Through this piece pass all the heaters, two of the sensors and the drain of a steam chamber. It closes a 160.2 mm hole in the middle of the chamber's dished 3 mm bottom, level with it inside.

From the axis, in mm:
- Drain elbow, G1/2, at the centre.
- Level electrode, G1/4, at (0, 31); capillary gland, G1/4, at (0, 58). All pipe threads are 11 long and enter from below.
- Three heaters, turned to 30°, 150° and 270°. Each has two M14 × 1.5 glands 52 out along its radius and 20 to either side. Their threads are 24 long and also take a 1.5 seal (22 across) inside, and a 1 washer and 7 nut outside.
- Earth screw, M4 × 6, from below at (56, -32). It must not open a path for water.

Water and steam at 134 °C, 2.6 bar at relief, 3.9 bar in the test; no copper alloys. 600 a year.

Ten fittings need flat seats, and four of them need thread in the metal itself. A disc of 304, 160 mm across and 12 mm thick, gives both. It holds the full 11 mm of the pipe threads. The heater glands have 24 - 1.5 - 1 - 7 = 14.5 mm to spare for the plate, so their nuts still get all their thread.

At that thickness pressure is no trouble: taken as freely supported at its edge, the disc sees 1.24 × 0.39 × (80 / 12)² = 21 MPa in the test, before the holes' effect.

The outline and the six plain 14.5 mm gland holes are laser-cut. The threaded holes are drilled and tapped after the disc is welded in, so that the heat can't distort them. The gland seals end 13 mm inside the edge, clear of the weld.

The drain sits at the centre of this level floor. The earth screw's hole is blind, 9 mm deep, and leaves 3 mm of steel under the water.

CAD program (CadQuery, mm):

```python
"""Heater plate."""

import cadquery as cq

PLATE_D, PLATE_T = 160, 12  # carries heaters, sensors and drain
HEATER_TURNS = (30, 150, 270)
GLAND_AT = (52, 20)
CAPILLARY_AT, BOND_AT = (0, 58), (56, -32)
LEVEL_AT = (0, 31)
G14, G12 = (13.157, 1.337), (20.955, 1.814)  # ISO 228 pipe threads G1/4 and G1/2: diameter, pitch

GLANDS = [
    cq.Location((0, 0, 0), (0, 0, 1), turn) * cq.Location((GLAND_AT[0], s * GLAND_AT[1], 0))
    for turn in HEATER_TURNS
    for s in (-1, 1)
]
BLIND_DEPTH = 9

plate = (
    cq.Workplane("XY")
    .circle(PLATE_D / 2)
    .extrude(PLATE_T)
    .faces(">Z")
    .workplane(origin=(0, 0, 0))
    .hole(G12[0])  # drain, G1/2
    .pushPoints([CAPILLARY_AT, LEVEL_AT])
    .hole(G14[0])
    .pushPoints(GLANDS)
    .hole(14.5)  # M14 glands
)

bond = (
    cq.Workplane("XY")
    .moveTo(*BOND_AT)
    .circle(4 / 2)
    .extrude(BLIND_DEPTH - 2)
    .moveTo(*BOND_AT)
    .circle(3.3 / 2)
    .extrude(BLIND_DEPTH)
)

result = plate.cut(bond)
```
